- End cushion for the swing of a robot's upper arm, one at each end of an arc-shaped steel stop block.
- All angles and radii are about the shoulder axis. The block's end faces are radial, from R98 to R126, and the block is 15 mm thick.
- The striker is a steel arc from R100 to R131 with radial ends. It covers 14 mm of the block's thickness.
- In normal travel the striker stays at least 9.5° from the block's end.
- The drive can press with 1000 Nm. A full-speed crash carries about 137 J, after which the cushion may be replaced.
- Spatter, dust, some oil.
- Needed: 800 a year.

Both steel faces are radial, so a straight-sided cushion would meet the striker on one edge. I make it a slice of the same ring: R98 to R126, 15 mm thick and 7.5° long, about 15 mm at mid-radius. It then lies flat on the block and flat against the striker, and stays 2° clear of normal travel.

The contact is 26 mm by 14 mm, 364 mm². The drive's 1000 Nm at about 113 mm is near 9 kN, so the cushion sees 24 MPa. Soft rubber would be squeezed out, so this is cast polyurethane of 92 Shore A. In a full crash it takes the edge off the blow and is then renewed.

It is cut from slab and bonded to the block's end. There is no hole or screw to reduce the small face, and the corners are rounded by 1 mm.

The model, in CadQuery:

```python
"""Shoulder buffer."""

import math
import cadquery as cq


def polar(radius, angle):
    return radius * math.cos(math.radians(angle)), radius * math.sin(math.radians(angle))


def sector(inner, outer, first, last):
    """Part of a ring about the origin, between two angles."""
    middle = (first + last) / 2
    return (
        cq.Workplane("XY")
        .moveTo(*polar(inner, first))
        .lineTo(*polar(outer, first))
        .threePointArc(polar(outer, middle), polar(outer, last))
        .lineTo(*polar(inner, last))
        .threePointArc(polar(inner, middle), polar(inner, first))
        .close()
    )


ARC_INNER = 98
ARC_OUTER = 126
SHOULDER_STOP_THICKNESS = 15
BUFFER_ANGLE = 7.5

outline = sector(ARC_INNER, ARC_OUTER, 0, BUFFER_ANGLE)
thickness = SHOULDER_STOP_THICKNESS

result = outline.extrude(thickness).edges("|Z").fillet(1)
```
